Torque leaves a robot wrist's gear through this part and enters the next link. The gear's output face is z = 0, with the link toward -z.

- Gear: 38 mm locating bore, 1.2 deep. Six clear holes on a 44 circle, at 30° and every 60°, lead to M3 threads that start at z = 7. M3 x 20 screws of class 12.9, heads toward the link.
- Link: 63 mm socket, 10 deep, with a 1 mm O-ring at its floor. Six M3 x 10 radial screws at z = -5, from 0°, end 25.8 mm from the axis; a 3.1 mm keyway at 30°.
- A wire tube, 14.98 outside and 12 inside, is bonded in from z = -6.5.
- The motor shaft's 17.9 mm nose ends at z = -1.5 and runs in an 18 x 24 x 3 seal that keeps grease from the wires.
- Peak torque 34 N m, both ways.
- 1800 a year.

Nearly every surface is round about one axis, so I turn the part and then drill it. The radial screws have only 5.7 mm of thread to carry 34 / 0.0315 / 6 = 180 N each, besides the arm's bending. Sideways on a 3 mm screw, 180 N makes only 180 / (3 x 5.7) = 11 MPa. It is the gear screws that call for 7075-T6: fully tightened, to about 4 kN, each head presses some 360 MPa on its 11 mm² seat, and 6061-T6 yields at about 276 MPa.

A 37.96 mm pilot, 1 mm high, centres the part in the gear. The spigot is 62.9 mm across and 10 long. At its tip a 60 mm rebate, 0.8 mm wide, squeezes the O-ring against the socket's floor.

The six gear screws sit in counterbores 3.5 mm deep, so their heads stay inside the spigot's length and 6.5 mm of metal lies under them. They stand at 30°, between the radial threads. A pressed dowel at 30° fits the keyway and fixes the link's angle.

In the middle, a 24 mm seat holds the seal and a 15.05 mm seat holds the tube. The 12 mm wire bore opens with a 1.2 mm radius into a shallow dish, so the wires meet no sharp edge.

CAD program (build123d, mm):

```python
"""Wrist output flange."""

import functools
from dataclasses import dataclass
from build123d import *

SEAM = 0.5  # running gap between two links
LEAD_IN = 0.5
SLIP = 0.04  # a pilot's play, taken off the shaft
SPIGOT_PLAY = 0.1  # likewise, for a spigot that countersunk radial screws centre
DOWEL_PRESS = 0.02  # a dowel's hole is reamed this much under
BOND = 0.05  # play of a bonded seat
M3_CLEAR = 3.4
M3_CORE = 2.5
M3_COUNTERBORE = 6
SOCKET_DEPTH = 10
SCREW_RING = 5  # a socket's end to its radial screws
GROOVE_DEPTH = 1.1
SEAM_RING_GAP = 0.8
REBATE_AT = SOCKET_DEPTH - SEAM_RING_GAP
KEY_D, KEY_L, KEY_PROUD = 3, 6, 1.5  # dowel that clocks each spigot
RADIAL_THREAD, RADIAL_DRILL = 6.5, 7.5
FLANGE_T = 3  # of bearing shield and motor case
BEARING_W, BEARING_LIP = 7, 1
PILOT_L = 1
INNER_SEAL_W = 3
BRAKE_T, BRAKE_SPIGOT, BRAKE_HUB = 12, 0.8, 3  # spigot and hub clamp the rear bearing's two rings
OUTPUT_SCREW_SEAT = 3.5
TUBE_AT = -6.5
TUBE_BEARING_W = 4
DISH_DEPTH = 2
RING_PITCH, RING_TOP, RING_LIP = 0.5, 6.5, 1
TUBE_BEARING_AT = -3.5
OUTPUT_RING_AT = 0.7
RING_PILOT_L = 2
SPACER_L, PILLAR_L = 8, 20
BOARD_T = 1.6
CAP_H = 9
CAP_GAP = 0.3  # a cap stands on its three pillars, clear of the rim
ORING_CORD = 1.5


@dataclass(frozen=True)
class Size:
    """One of the three joint sizes. Stations ending in _at are measured from the output face toward the cap."""

    name: str
    r: float  # barrel
    wall: float
    face: float  # centre to the output face
    back: float  # centre to the top of the cap
    branch: float  # centre to the end of the branch
    gear: int  # catalogue size of the strain wave unit; this and all below
    gear_d: float
    cup_d: float
    spline_w: float
    roller_w: float
    brim_t: float
    output_circle: float
    screws: int  # in each ring
    gear_screw: int
    stator_l: float
    rotor_d: float
    series: str  # shaft bearings, inner seal and encoder rings come in two sizes
    journal: float
    brake: str
    brake_d: float

    neck_r = property(lambda s: s.r - 0.5)
    groove_r = property(lambda s: s.neck_r - GROOVE_DEPTH)
    socket_r = property(lambda s: s.r - 6)
    spigot_r = property(lambda s: s.socket_r - SPIGOT_PLAY / 2)
    rebate_r = property(lambda s: s.socket_r - 1.5)
    throat_r = property(lambda s: s.socket_r - 2)
    front = property(lambda s: SEAM - s.face)
    rim = property(lambda s: s.back - CAP_H - CAP_GAP)
    lip_seat_r = property(lambda s: s.r - 3)
    oring_seat_r = property(lambda s: s.r - 2)
    oring_bore = property(lambda s: 2 * (s.oring_seat_r - ORING_CORD))
    gear_circle = property(lambda s: s.gear_d - 6)
    spline_d = property(lambda s: s.gear_d - 20)
    stator_d = property(lambda s: s.gear_d - 20)
    case_d = property(lambda s: s.gear_d - 14)
    ledge_d = property(lambda s: s.gear_d - 12)
    bearing_d = property(lambda s: s.journal + 12)
    rotor_seat = property(lambda s: s.journal + 3)
    shaft_end = property(lambda s: s.journal - 0.5)
    shaft_flats = property(lambda s: s.journal - 2)
    ring_pilot = property(lambda s: s.shaft_flats + 1)
    shaft_bore = property(lambda s: s.tube_d + 1)
    tube_d = property(lambda s: s.journal - 5)
    tube_bore = property(lambda s: s.tube_d - 3)
    tube_thread = property(lambda s: s.tube_d - RING_PITCH)
    nose_d = property(lambda s: s.shaft_flats - 0.1)
    seal_d = property(lambda s: s.gear_d + 1)
    inner_seal_d = property(lambda s: s.shaft_flats + 6)
    shaft_bearing = property(lambda s: (s.journal, s.bearing_d, BEARING_W))
    tube_bearing = property(lambda s: (s.tube_d, 27 if s.series == "Large" else 21, TUBE_BEARING_W))  # 6704 and 6702
    brake_circle = property(lambda s: s.brake_d - 8)
    lead_x = property(lambda s: s.stator_d / 2 - 3)
    roller_at = property(lambda s: s.spline_w + 1)
    brim_at = property(lambda s: s.roller_at + s.roller_w)
    shield_at = property(lambda s: s.brim_at + s.brim_t)
    case_at = property(lambda s: s.shield_at + FLANGE_T)
    ledge_at = property(lambda s: s.case_at + FLANGE_T)
    front_bearing_at = property(lambda s: s.shield_at + BEARING_LIP)
    stator_at = property(lambda s: s.front_bearing_at + BEARING_W + 1)
    rear_bearing_at = property(lambda s: s.stator_at + s.stator_l + 0.7 + BEARING_LIP)
    brake_at = property(lambda s: s.rear_bearing_at + BEARING_W + BRAKE_SPIGOT)
    spacer_at = property(lambda s: s.brake_at + BRAKE_T)
    flats_at = property(lambda s: s.brake_at - BRAKE_SPIGOT - 0.2)
    pilot_at = property(lambda s: s.brake_at + BRAKE_HUB - 0.3)
    thread_at = property(lambda s: s.brake_at + BRAKE_HUB + RING_PILOT_L)
    shaft_end_at = property(lambda s: s.spacer_at + TUBE_BEARING_AT - 0.3)
    tube_thread_at = property(lambda s: s.spacer_at + OUTPUT_RING_AT + RING_PILOT_L)
    tube_end_at = property(lambda s: s.spacer_at + RING_TOP - RING_LIP)
    board_at = property(lambda s: s.spacer_at + SPACER_L)
    pillar_at = property(lambda s: s.board_at + BOARD_T)
    boss_l = property(lambda s: s.face + s.back - s.pillar_at - PILLAR_L)
    tube_l = property(lambda s: s.tube_end_at - TUBE_AT)


WRIST = Size("Wrist", r=37.5, wall=4, face=48, back=62, branch=58, gear=14, gear_d=70, cup_d=36, spline_w=7,
             roller_w=14, brim_t=2.5, output_circle=44, screws=6, gear_screw=30, stator_l=18, rotor_d=32,
             series="Small", journal=20, brake="Small brake", brake_d=54)
FLIP = Rot(180, 0, 0)


def outline(corners, plane=Plane.XZ):
    """A closed sketch through (u, v) corners. A third number rounds that corner, or chamfers it if negative."""
    with BuildSketch() as sketch:
        Polygon(*[corner[:2] for corner in corners], align=None)
        for u, v, size in (corner for corner in corners if len(corner) == 3):
            vertex = sketch.vertices().sort_by_distance((u, v, 0))[0]
            if size > 0:
                fillet(vertex, size)
            elif size < 0:
                chamfer(vertex, -size)
    return plane * sketch.sketch


def on_circle(d, count, z=0, start=0):
    """Places on a bolt circle."""
    return [Rot(0, 0, start + 360 * k / count) * Pos(d / 2, 0, z) for k in range(count)]


def radial(r, count, z=0, start=0):
    """Places round a cylinder, each with its z pointing outward."""
    return [place * Rot(0, 90, 0) for place in on_circle(2 * r, count, z, start)]


def drilled(d, depth, core=None, drill_depth=None):
    """Half section of a blind hole down from z = 0 with its drill point; a thread or reamed seat on a deeper core."""
    core, drill_depth = core or d, drill_depth or depth
    step = [(core / 2, -depth), (core / 2, -drill_depth)] if core < d else []
    return outline([(0, 0), (d / 2, 0), (d / 2, -depth), *step, (0, -drill_depth - 0.3 * core)])


@functools.cache
def blind_hole(*sizes):
    with BuildPart() as hole:
        revolve(drilled(*sizes), Axis.Z)
    return hole.part


def half_pitch(s):
    return 180 / s.screws


def dowel_seat(d, depth):
    """A blind hole, reamed for a dowel to be pressed in."""
    return blind_hole(d - DOWEL_PRESS, depth, d - 0.1, depth + 0.5)


def spigot_corners(s, length):
    """From a spigot's lead-in over the O-ring's rebate to its end, as (r, distance from its root)."""
    return [(s.spigot_r, REBATE_AT, -0.4), (s.rebate_r, REBATE_AT, 0), (s.rebate_r, length, 0)]


@functools.cache
def spigot_holes(s):
    """The ring of M3 threads and the dowel's hole in every spigot, in the plane z = 0."""
    with BuildPart() as holes:
        with Locations(*radial(s.socket_r, s.screws)):
            add(blind_hole(3, RADIAL_THREAD, M3_CORE, RADIAL_DRILL))
        with Locations(*radial(s.socket_r, 1, start=half_pitch(s))):
            add(dowel_seat(KEY_D, KEY_L - KEY_PROUD))
    return holes.part


def output_flange_section(s):
    """The output face is z = 0; the spigot lies below it, the pilot for the circular spline above."""
    pilot_r, seat_r, bore_r = s.cup_d / 2 + 1 - SLIP / 2, (s.tube_d + BOND) / 2, s.tube_bore / 2
    dish_r, dish, seal_r, seal = s.output_circle / 2 - 5, DISH_DEPTH - SOCKET_DEPTH, s.inner_seal_d / 2, PILOT_L - INNER_SEAL_W
    end = [(r, -z, edge) for r, z, edge in spigot_corners(s, SOCKET_DEPTH)]
    return outline([(seal_r, PILOT_L, -0.3), (pilot_r, PILOT_L, -0.3), (pilot_r, 0), (s.spigot_r, 0, -LEAD_IN),
                    *end, (dish_r, -SOCKET_DEPTH), (dish_r - DISH_DEPTH, dish), (bore_r, dish, 1.2), (bore_r, TUBE_AT),
                    (seat_r, TUBE_AT), (seat_r, seal, -0.3), (seal_r, seal)])


s = WRIST

with BuildPart() as part:
    revolve(output_flange_section(s), Axis.Z)
    with Locations(*[p * FLIP for p in on_circle(s.output_circle, s.screws, -SOCKET_DEPTH, half_pitch(s))]):
        CounterBoreHole(M3_CLEAR / 2, M3_COUNTERBORE / 2, OUTPUT_SCREW_SEAT)
    with Locations((0, 0, -SCREW_RING)):
        add(spigot_holes(s), mode=Mode.SUBTRACT)

result = part.part
```
